Four hydrophones under a swimming robot compare when a pinger's sound reaches each of them. They need one holder that fixes their spacing.

- Sound of up to 35 kHz, in fresh water (1,480 m/s). Neighbours in the square must be no more than half a wavelength apart.
- Each hydrophone has a 12 mm shank that reaches 37 mm below a collar 15 mm across. At least 20 mm must hang below the deck's top face.
- Datum: the deck's top face, at the middle of a 38 × 38 mm window with 8 mm corner radii. The deck is 4.76 mm thick.
- Two 4 mm holes in the deck, at Y = -27 and +27, are free for fixing from below.
- Always wet, down to 45 m. Loads are the hydrophones' 12 g each and tugs on their leads.
- Quantity: one a year.

Half a wavelength at 35 kHz is 1,480 / 35,000 / 2 = 21 mm. I set the hydrophones on a 19 mm square, which keeps under that and leaves 4 mm between their 15 mm collars.

The holder is a block 44 × 66 mm and 15 mm thick. It overlaps the window by 3 mm on two sides and by 14 mm on the other two, where the screws are. The collars rest on its top, so 37 - 15 = 22 mm of each shank hangs below the deck's face.

The four bores are 12.3 mm, which leaves 0.15 mm round each shank for glue. Two 2.7 mm pilot holes, 12 mm deep, take tapping screws from under the deck.

PA12 does not corrode. Powder printing makes all four bores in one build, so their spacing does not depend on a drilling set-up.

The part in CadQuery (millimetres):

```python
"""Array block. Sets four hydrophones on a 19 mm square, under half a wavelength at 35 kHz."""

import cadquery as cq

BOTH = (-1, 1)
TAPPING_PILOT = 2.7
ARRAY_PITCH = 19
ARRAY_SCREW = 27

ARRAY_SCREWS = [(0, k * ARRAY_SCREW) for k in BOTH]

result = (
    cq.Workplane("XY")
    .box(44, 66, 15, centered=(True, True, False))
    .edges("|Z")
    .fillet(8)
    .faces(">Z")
    .workplane(origin=(0, 0, 0))
    .rarray(ARRAY_PITCH, ARRAY_PITCH, 2, 2)
    .hole(12.3)
    .faces("<Z")
    .workplane(origin=(0, 0, 0))
    .pushPoints(ARRAY_SCREWS)
    .hole(TAPPING_PILOT, 12)
)
```
